The floating half of a blind-mate coolant coupling needs a body, 50,000 a year, that slides at least 0.8 mm each way in a pocket 15.9 mm across and 1.85 to 1.9 mm deep, sealed by an 8.5 x 1.5 O-ring round a 6 mm hole, at 6.9 bar working and 20.7 bar burst. Its tip enters a 6.72 mm bore through a funnel 11.4 mm wide and 25 degrees a side, stops 17.6 mm deep, and takes over an O-ring sized for 6.65 mm. Measured from the tip, it houses a poppet with its face at 0.4, a 3.95 mm sealing head, a 30 degree a side stop cone starting at 2.3 and 5.45 mm guide lands; a 5.2 mm spring; and a 5.95 x 0.8 mm spring seat backed at 24.6 by a 0.3 mm retaining ring (groove 6.3 x 0.4). A fixed stem with a 4.3 mm seal also enters the tip. The maker's lathes cannot cut face grooves.

The funnel and stop depth set a 6.65 mm nose 12.5 mm long, followed by a 25 degree cone that seats. The tip has a 0.3 mm radius for the O-ring to ride over, and a 20 degree lead-in from 4.5 mm takes the stem's seal into the 4 mm valve bore.

At 2.3 mm the bore opens on a 30 degree cone, which stops the poppet, to 5.5 mm. That guides poppet and spring and leaves about 9 mm² round the valve seals. The nose wall is then 0.575 mm, at 10 MPa under burst pressure.

The flange, 13.9 x 1.8 mm, floats 1.0 mm each way. Its 1.1 mm deep face groove squeezes the O-ring 20 to 27% and leaves 0.7 mm of metal, so a 0.5 mm fillet backs it at the shank.

The bores widen toward the flange, so everything loads from there. The body is turned from 316 stainless from both ends, and the face groove is milled.

The part in FreeCAD (millimetres):

```python
"""Plug body."""

import FreeCAD as App
import Part
from FreeCAD import Vector
from math import radians, tan


def taper(d1, d2, angle=45):
    """Length of a cone between two diameters."""
    return abs(d1 - d2) / 2 / tan(radians(angle))


NOSE_D = 6.65
CONE_ANGLE = 25  # a side: the plug's cone seats in the socket's funnel and ends the stroke
VALVE_BORE = 4.0
EDGE = 0.1  # broken edges
LEAD_D, LEAD_IN = 4.5, 20  # mouth, and degrees a side, where the stem's seal enters the nose
LEAD_L = taper(LEAD_D, VALVE_BORE, LEAD_IN)
TIP_RADIUS = 0.3  # of the nose, which passes under the O-ring in the socket's bore
LAND = 0.5  # beside a groove
SEAT_RING = dict(t=0.3, wall=0.51, groove_d=6.3, groove_w=0.4)  # for a bore of 6
RING_CHAMFER = 0.2
END_PLAY = 0.15  # the spring seat can be pressed this far past its place, so that its ring snaps home
PLUG_L, NOSE_L, SHANK_D = 25.4, 12.5, 8.9
SHANK_Z = NOSE_L + taper(NOSE_D, SHANK_D, CONE_ANGLE)
FLANGE_D, FLANGE_T, FLANGE_FILLET = 13.9, 1.8, 0.5  # size 02 flange: greased on both faces, it floats 1 each way in a pocket of 15.9, 1.85 to 1.9 deep
FLANGE_Z = PLUG_L - FLANGE_T
TIP_SINK_D, TIP_SINK_L = 5.2, 0.2
TIP_LAND, STOP_ANGLE = 2.3, 30  # the valve bore ends in a cone that stops the poppet and leads its seal in
GUIDE_BORE = 5.5  # guides poppet and spring over the whole stroke, and leaves 9 mm2 round the valve seals
GUIDE_BORE_Z = TIP_LAND + taper(VALVE_BORE, GUIDE_BORE, STOP_ANGLE)
SEAT_BORE, SEAT_T = 6.0, 0.8
SEAT_RING_Z = PLUG_L - LAND - SEAT_RING["t"]
SEAT_Z = SEAT_RING_Z - SEAT_T
SEAT_STEP_Z = SEAT_Z - END_PLAY
FACE_GROOVE_ID, FACE_GROOVE_OD, FACE_GROOVE_DEPTH = 7.4, 11.4, 1.1  # 27% squeeze, 20% with the flange lifted; surrounds a port of 6 at full float


def turned(*corners):
    """The solid between the axis and an outline of (diameter, z)."""
    outline = [(0, corners[0][1]), *corners, (0, corners[-1][1])]
    points = [Vector(d / 2, 0, z) for d, z in outline]
    face = Part.Face(Part.makePolygon(points + points[:1]))
    return face.revolve(Vector(0, 0, 0), Vector(0, 0, 1), 360)


def band(inner, outer, z, width):
    """The solid of a groove or tube."""
    base = Vector(0, 0, z)
    return Part.makeCylinder(outer / 2, width, base).cut(Part.makeCylinder(inner / 2, width, base))


def ring_groove(ring, bore, end):
    """A retaining ring's groove, one land inside the end of its bore."""
    return band(bore, ring["groove_d"], end - LAND - ring["groove_w"], ring["groove_w"])


def rim(shape, d, z):
    """Picks the round edge of that diameter at that height."""
    return [e for e in shape.Edges if isinstance(e.Curve, Part.Circle)
            and abs(2 * e.Curve.Radius - d) + abs(e.Curve.Center.z - z) < 0.001]


# Nose, cone, shank and flange
body = turned(
    (NOSE_D, 0), (NOSE_D, NOSE_L), (SHANK_D, SHANK_Z), (SHANK_D, FLANGE_Z), (FLANGE_D, FLANGE_Z), (FLANGE_D, PLUG_L))
# Countersink, lead-in, valve bore, the cone that stops the poppet, its guide and the seat's bore
body = body.cut(turned(
    (TIP_SINK_D, 0), (LEAD_D, TIP_SINK_L), (VALVE_BORE, TIP_SINK_L + LEAD_L), (VALVE_BORE, TIP_LAND), (GUIDE_BORE, GUIDE_BORE_Z),
    (GUIDE_BORE, SEAT_STEP_Z), (SEAT_BORE, SEAT_STEP_Z), (SEAT_BORE, PLUG_L)))
body = body.cut(ring_groove(SEAT_RING, SEAT_BORE, PLUG_L))
body = body.cut(band(FACE_GROOVE_ID, FACE_GROOVE_OD, PLUG_L - FACE_GROOVE_DEPTH, FACE_GROOVE_DEPTH))
body = body.makeFillet(TIP_RADIUS, rim(body, NOSE_D, 0))
body = body.makeFillet(FLANGE_FILLET, rim(body, SHANK_D, FLANGE_Z))
body = body.makeChamfer(EDGE, rim(body, FLANGE_D, FLANGE_Z))
body = body.makeChamfer(EDGE, rim(body, FLANGE_D, PLUG_L))
body = body.makeChamfer(RING_CHAMFER, rim(body, SEAT_BORE, PLUG_L))

result = body
Part.show(result)
```
